A long split cleat holds the 10 kV leads beside the top of our transformer's core. At each end it needs a support that holds it off the steel yoke clamp; four brackets between them hold it at the same distance.

Measure from the M8 bolt that passes through cleat and support into the clamp's web. The cleat's back face is parallel to the web and 57 mm from it. The cleat is 30 mm high, centred on the bolt, and ends 15 mm beyond it. Above and below the bolt sit M16 washers and nuts; the washers' edges are 20 mm from its axis. The nearest lead is 63 mm along the cleat.

The bolt's pull is the main load: at most 36.6 mm² × 640 MPa × 0.7 = 16 kN. The support works in oil at up to 100 °C, next to 10 kV. Two go into each transformer, 1000 a year.

This is a square post, 30 × 30 × 57 mm, sawn from densified wood and drilled through its length.

The wood withstands hot oil and insulates. With it, only the bolt and its washers bring earthed metal to this end of the cleat.

- **57 mm long:** this matches the four brackets, so the cleat is bolted down straight.
- **30 mm square:** the post backs the cleat's full height and finishes flush with its end. It also passes between the two M16 washers with 5 mm to spare on each side.
- **9 mm hole:** clearance for the M8 bolt.

The end face has 30² − 64 = 836 mm², so a fully tightened bolt presses it with 16,400 / 836 = 20 MPa. Two saw cuts and one hole make the whole part.

The part in CadQuery (millimetres):

```python
"""Cleat post."""

import cadquery as cq

CLEAR = {4: 4.5, 5: 5.5, 8: 9, 10: 11, 12: 13.5, 16: 17.5}
PACKETS = [(210, 32), (195, 50), (175, 66), (155, 78), (130, 88), (100, 97), (60, 105)]
STACK_X = PACKETS[-1][1]
BEAM_T = 10
PAD_T = 3
BEAM_X = STACK_X + PAD_T
LEAD_X = 195
CLEAT_H = 30
CLEAT_T = 20
CLEAT_POST_L = LEAD_X - CLEAT_T - BEAM_X - BEAM_T

result = (
    cq.Workplane("XY")
    .rect(CLEAT_H, CLEAT_H)
    .circle(CLEAR[8] / 2)
    .extrude(CLEAT_POST_L)
)
```
